- Trunk frame of a 0.4 m teaching humanoid. Datum: centre plane, 21.5 ahead of the bow axis and level with it; x left, y back, z up, in mm.
- Servos: case 22.8 × 12.2, 15.9 deep, shaft 6.1 from one end.
  - Neck: shaft up at y = 15, ears at z = 97, long end forward; a separate front plate holds the front ear.
  - Shoulders: outward, long end down, at y = 15.5, z = 76.8, ears at x = ±44.
  - Bow: 18.6 deep, shaft right, long end forward, ears at x = −4.5.
- Waist uprights: inner faces at x = −15.7 and 18.6. Between them the waist's top is at z = −15.6, dipped to −18.4 from x = −4.9 to the left upright and from y = 3 to 13, with a slot 4 wide on the centre plane down to −25. Bows 30° forward, 15° back, under 0.21 N m; 0.37 at stall.
- Controller: 68.6 × 53.3, upright, underside at y = 8.5, lugs 2 below. Holes (x, z): (−25, 65.7), (23.3, 66.9), (−9.8, 14.9).
  - Servo shield on it: underside at y = 21.1, with a tab from x = −13.8 to −5.7 that reaches down to z = 11.
  - USB adapter on its socket: 11.4 × 10.5 in plan, centred at x = −12.3, y = 15.55, from z = 87.6 upward; from z = 93 it also reaches back to y = 34.6.
- Back panel at y = 34: screws at (±37.2, 86.3), (0, 9.2).
- Front plate: screws at (±29.6, 76.8).
- 100 a year, indoors.

The controller is the largest thing inside, so the chest is a slab 24 mm deep with a bay 55.7 mm wide cut from behind. Bosses 3.5 mm high leave 1.5 mm under the board's lugs. Filament printing in PLA, front face down, keeps the bay and the six hexagonal openings free of support.

The shoulder servos enter from the sides. The neck servo's rear ear bears on a short bar at the top. This bar begins 22 mm above the print bed, over the servo's open window, and needs support; so do the roofs over the bow and shoulder servos' windows and over the USB adapter's way.

The bow servo sits in a frame that hangs between the uprights. Only 1.65 mm of frame, and 1.25 at the mouth, remains under its window, so a keel 9 mm deep stiffens it. The servo's far end rests in a pocket in a cheek, which runs 0.5 mm from the left upright and limits sideways tilt. In the full forward bow the lower corner of the servo's front ear, to the right of the waist's dip, comes down to z = −15.6 and just touches the waist's top. The dip must begin at x = −7.5 instead of −4.9.

The back panel stands on posts 10 mm long. On each side two posts, joined by a web, also serve as a cleat for spare lead.

The part in CadQuery (millimetres):

```python
"""Chest."""

import math
import cadquery as cq

CASE_L, CASE_W = 22.8, 12.2
CASE_DOWN = 15.9
CASE_SHORT = 6.1  # shaft from the nearer end of the case
CASE_MID = CASE_SHORT - CASE_L / 2
EARS_L = 32.3
PITCH_DEEPER = 2.7
PILOT_D = 1.6
PILOT_L = 5.1
PILOT_POINT = 0.5
BOARD_PILOT_D = 2
BOARD_PILOT_L = 6.3
TIE_BEND = 0.5
TIE_SLOT_W = 3.5
TIE_SLOT_T = 2
HANK_LOOP = (11.1, 7.4)
BOARD_T = 1.6
PITCH = 2.54
UNO_SCREW = (15.24, 50.8)
SHIELD_SCREWS = [(13.97, 2.54), (66.04, 35.56)]
USB_SIZE = (16.2, 12, 10.9)
ADAPTER_SIZE = (11.4, 10.5, 12.9)
SOCKET_H = 8.5
PLAY = 0.25  # each side of a servo case
END_PLAY, PILOT_PITCH = 0.9, 28.2  # the screws stand at the outer ends of the ears' holes
PILOTS = (CASE_MID - PILOT_PITCH / 2, CASE_MID + PILOT_PITCH / 2)
LEAD_NOTCH_W, LEAD_NOTCH_IN, LEAD_LAND, LEAD_ROOM = 4.4, 0.3, 5.8, 3.6
LEAD_IN = 0.4
WINDOW_L, WINDOW_W, WINDOW_DEPTH = CASE_L + 2 * END_PLAY, CASE_W + 2 * PLAY, CASE_DOWN + 0.3
SKIN = 1.6
BLOCK_X = (-13.8, 27.4)
GUIDE_PLATE_T = 5.4
CHEST_X = 3.4  # the one-sided waist joint sets the chest this far to the left
CHEST_T, CHEST_AXIS_Y = 24, 21.5
CHEST_LOW, BELLY_X, FLANK_X, SHOULDER_X = 10.2, 14.6, 29.3, 44
BELLY_Z, FLANK_Z, WING_Z, WING_SIDE_Z, VALLEY_Z, CHEST_TOP, TIP_Z = 17.8, 25.6, 40.2, 47.2, 85.4, 92.5, 93
HEX_W, HEX_SIDE, HEX_H, HEX_AT = 14.4, 6.6, 13.8, [(33.8, 51.8), (15.1, 35.4), (17.4, 57.5)]
SEAM_W, SEAM_DEPTH, SEAM_Z = 0.7, 0.4, 73.4
FRAME_X, FRAME_LOW, FRAME_TOP, FRAME_D = (-4.5, 5), -8, 12, 34  # round the pitch servo
CHEEK_T, CHEEK_GAP, KEEL_T, KEEL_LOW, KEEL_CHAMFER = 5.2, 0.5, 3.2, -17, 2
SHOULDER_Y, SHOULDER_Z, NECK_Y, NECK_Z = 15.5, 76.8, 15, 97
UNO_AT, UNO_BOSS_D, UNO_BOSS_H, BAY_W = (25.8, 8.5, 80.9), 5, 3.5, 55.7  # the controller's corner, and its bay, which leaves 1.5 under its longest lugs
BAY_TOP, JACK_BAY_X, JACK_BAY_TOP, USB_BAY, NECK_BAR_Z = 81.3, (13, 23.85), 83.2, -19, 88
LEAD_WAY_X, LEAD_WAY_FRONT = (27.8, 33.6), 13  # slots for the shoulder servos' leads
BAY_POCKETS, POCKET_WALL = [((-20, 19), (66.5, 79.5)), ((-6, 6), (20, 64.5))], 2  # in the bay's floor
POST_AT, PANEL_POST_D, TONGUE_SCREW_Z = (37.2, 86.3), 5.4, 9.2  # back panel's screws
HANK_Z, HANK_TIE_Y = (71.3, POST_AT[1]), 29.2
TAB_X = 36.5
TAB_SCREW_X = 29.6


def facing(at, shaft, lead):
    """The place of a servo: its z along shaft, its x along lead, which is toward the case's short end."""
    return cq.Location(cq.Plane(origin=at, xDir=lead, normal=shaft))


def block(x, y, z):
    """A box between two values on each axis."""
    return (
        cq.Workplane()
        .box(abs(x[1] - x[0]), abs(y[1] - y[0]), abs(z[1] - z[0]))
        .translate((sum(x) / 2, sum(y) / 2, sum(z) / 2))
    )


def rods(points, y, diameter, length):
    """Round rods at points (x, z), from y toward the chest's front."""
    return cq.Workplane("XZ", origin=(0, y, 0)).pushPoints(points).circle(diameter / 2).extrude(length)


def both(half):
    return (-half, half)


def servo_seat(depth=WINDOW_DEPTH):
    """The window for a micro servo's case, with its lead-in, the notch that its lead passes through, and the two pilot holes."""
    half = WINDOW_W / 2
    seat = (
        cq.Workplane("YZ", origin=(CASE_MID, 0, 0))
        .polyline([(-half - LEAD_IN, 0), (half + LEAD_IN, 0), (half, -LEAD_IN), (half, -depth), (-half, -depth), (-half, -LEAD_IN)])
        .close()
        .extrude(WINDOW_L / 2, both=True)
    )
    land = CASE_SHORT + END_PLAY
    notch = (
        cq.Workplane("XZ")
        .polyline([(0, 0), (land + LEAD_NOTCH_IN, 0), (land, -LEAD_NOTCH_IN), (land, -LEAD_LAND), (CASE_SHORT + LEAD_ROOM, -LEAD_LAND),
                   (CASE_SHORT + LEAD_ROOM, -depth), (0, -depth)])
        .close()
        .extrude(LEAD_NOTCH_W / 2, both=True)
    )
    seat = seat.union(notch)
    pilot = (
        cq.Workplane("XZ")
        .polyline([(0, 0), (PILOT_D / 2, 0), (PILOT_D / 2, PILOT_POINT - PILOT_L), (PILOT_D / 2 - PILOT_POINT, -PILOT_L), (0, -PILOT_L)])
        .close()
        .revolve(360, (0, 0), (0, 1))
    )
    for x in PILOTS:
        seat = seat.union(pilot.translate((x, 0, 0)))
    return seat.val()


def tie_way(loop):
    """The curved tunnel that leads a cable tie under a bar of its piece."""
    deep, across = loop
    core = cq.Workplane().box(deep, across, TIE_SLOT_W).edges("|Z").fillet(TIE_BEND)
    return (
        cq.Workplane()
        .box(deep + 2 * TIE_SLOT_T, across + 2 * TIE_SLOT_T, TIE_SLOT_W)
        .edges("|Z")
        .fillet(TIE_BEND + TIE_SLOT_T)
        .cut(core)
    )


PITCH_SEAT = facing((FRAME_X[0], CHEST_AXIS_Y, 0), (-1, 0, 0), (0, 1, 0))
NECK_SEAT = facing((0, NECK_Y, NECK_Z), (0, 0, 1), (0, 1, 0))
SHOULDER_SEAT = facing((SHOULDER_X, SHOULDER_Y, SHOULDER_Z), (1, 0, 0), (0, 0, 1))
SHIELD_Y = UNO_AT[1] + BOARD_T + SOCKET_H + PITCH
PANEL_SCREWS = [(POST_AT[0], POST_AT[1]), (-POST_AT[0], POST_AT[1]), (0, TONGUE_SCREW_Z)]
USB_AT_Y = UNO_AT[1] + BOARD_T + USB_SIZE[2] / 2


def make_chest():
    floor = UNO_AT[1] - UNO_BOSS_H
    cheek = BLOCK_X[1] - GUIDE_PLATE_T - CHEEK_GAP - CHEST_X
    bar_y = NECK_Y + CASE_SHORT + END_PLAY

    outline = [(BELLY_X, CHEST_LOW), (BELLY_X, BELLY_Z), (FLANK_X, FLANK_Z), (FLANK_X, WING_Z), (SHOULDER_X, WING_SIDE_Z),
               (SHOULDER_X, TIP_Z), (FLANK_X, VALLEY_Z), (BELLY_X, CHEST_TOP)]
    outline += [(-x, z) for x, z in reversed(outline)]
    chest = cq.Workplane("XZ").polyline(outline).close().extrude(-CHEST_T)
    hexagon = (
        cq.Workplane("XZ")
        .polyline([(0, -HEX_H / 2), (HEX_W / 2, -HEX_SIDE / 2), (HEX_W / 2, HEX_SIDE / 2), (0, HEX_H / 2), (-HEX_W / 2, HEX_SIDE / 2), (-HEX_W / 2, -HEX_SIDE / 2)])
        .close()
        .extrude(-CHEST_T)
    )
    for x, z in HEX_AT:
        chest = chest.cut(hexagon.translate((x, 0, z))).cut(hexagon.translate((-x, 0, z)))

    # bay for the controller and its jack, and a close way for the USB adapter, which takes the push of a cable off the socket
    chest = (
        chest.cut(block(both(BAY_W / 2), (floor, CHEST_T), (FRAME_TOP, BAY_TOP)))
        .cut(block((-BELLY_X, FRAME_X[0]), (SHIELD_Y - LEAD_IN, CHEST_T), (CHEST_LOW, FRAME_TOP)))  # for the shield's tab
        .cut(block(JACK_BAY_X, (floor, CHEST_T), (BAY_TOP, JACK_BAY_TOP)))
        .cut(block((USB_BAY, WINDOW_W / 2), (floor, CHEST_T), (BAY_TOP, NECK_BAR_Z)))
        .cut(block((USB_BAY, 0), [USB_AT_Y + y for y in both(ADAPTER_SIZE[1] / 2 + PLAY)], (BAY_TOP, CHEST_TOP)))
    )
    for x, z in BAY_POCKETS:
        chest = chest.cut(block(x, (POCKET_WALL, floor), z))
    board_screws = [(UNO_AT[0] - across, UNO_AT[2] - down) for down, across in (UNO_SCREW, *SHIELD_SCREWS)]
    chest = chest.union(rods(board_screws, UNO_AT[1], UNO_BOSS_D, UNO_BOSS_H))
    chest = chest.cut(rods(board_screws, UNO_AT[1], BOARD_PILOT_D, BOARD_PILOT_L))
    chest = chest.union(block(both(WINDOW_W / 2), (bar_y, NECK_Y + CASE_MID + EARS_L / 2 + 1), (NECK_BAR_Z, NECK_Z)))

    # frame of the pitch (bow) servo, its keel, and the cheek that runs beside the waist's left upright
    keel = block(both(KEEL_T / 2), (0, FRAME_D), (KEEL_LOW, FRAME_LOW)).edges("<Y and <Z").chamfer(KEEL_CHAMFER)
    chest = (
        chest.union(block(FRAME_X, (0, FRAME_D), (FRAME_LOW, FRAME_TOP)))
        .union(keel)
        .union(block((cheek - CHEEK_T, cheek), (0, CHEST_T), (FRAME_LOW, FRAME_TOP)))
    )
    shoulder = servo_seat().moved(SHOULDER_SEAT)
    chest = (
        chest.cut(servo_seat().moved(NECK_SEAT))
        .cut(shoulder)
        .cut(shoulder.mirror("YZ"))
        .cut(servo_seat(WINDOW_DEPTH + PITCH_DEEPER).moved(PITCH_SEAT))
    )

    # posts for the panel, in pairs with a web, which are the cleats for spare lead
    chest = chest.union(rods([(x, z) for x in both(POST_AT[0]) for z in HANK_Z], FRAME_D, PANEL_POST_D, FRAME_D - CHEST_T))
    for x in both(POST_AT[0]):
        chest = chest.union(block((x - SKIN / 2, x + SKIN / 2), (CHEST_T, HANK_TIE_Y + HANK_LOOP[1] / 2), HANK_Z))
    for x in both(POST_AT[0]):
        chest = chest.cut(tie_way(HANK_LOOP).translate((x, HANK_TIE_Y, sum(HANK_Z) / 2)))
    chest = chest.cut(rods(PANEL_SCREWS, FRAME_D, PILOT_D, PILOT_L + 0.5))

    # ways for the shoulder servos' leads
    for side in (1, -1):
        chest = chest.cut(block([side * x for x in LEAD_WAY_X], (LEAD_WAY_FRONT, CHEST_T), (SHOULDER_Z, TIP_Z)))
    chest = chest.cut(rods([(x, SHOULDER_Z) for x in both(TAB_SCREW_X)], PILOT_L, PILOT_D, PILOT_L))

    # seams between the hexagons that the chest is built from
    seams = [((-FLANK_X, FLANK_Z), (FLANK_X, FLANK_Z)), ((FRAME_X[0], FRAME_TOP), (FRAME_X[1], FRAME_TOP))]
    seams += [((x, CHEST_LOW), (x, FRAME_TOP)) for x in (*FRAME_X, cheek - CHEEK_T)] + [((cheek - CHEEK_T, FRAME_TOP), (BELLY_X, FRAME_TOP))]
    for side in (1, -1):
        seams += [((0, FLANK_Z), (side * BELLY_X, BELLY_Z)), ((side * FLANK_X, WING_Z), (side * FLANK_X, HEX_AT[0][1])), ((side * TAB_X, SEAM_Z), (side * SHOULDER_X, SEAM_Z))]
    for a, b in seams:
        seam = (
            cq.Workplane("XZ", origin=((a[0] + b[0]) / 2, 0, (a[1] + b[1]) / 2))
            .transformed(rotate=(0, 0, math.degrees(math.atan2(b[1] - a[1], b[0] - a[0]))))
            .rect(math.dist(a, b) + SEAM_W, SEAM_W)
            .extrude(-SEAM_DEPTH)
        )
        chest = chest.cut(seam)
    return chest


result = make_chest()
```
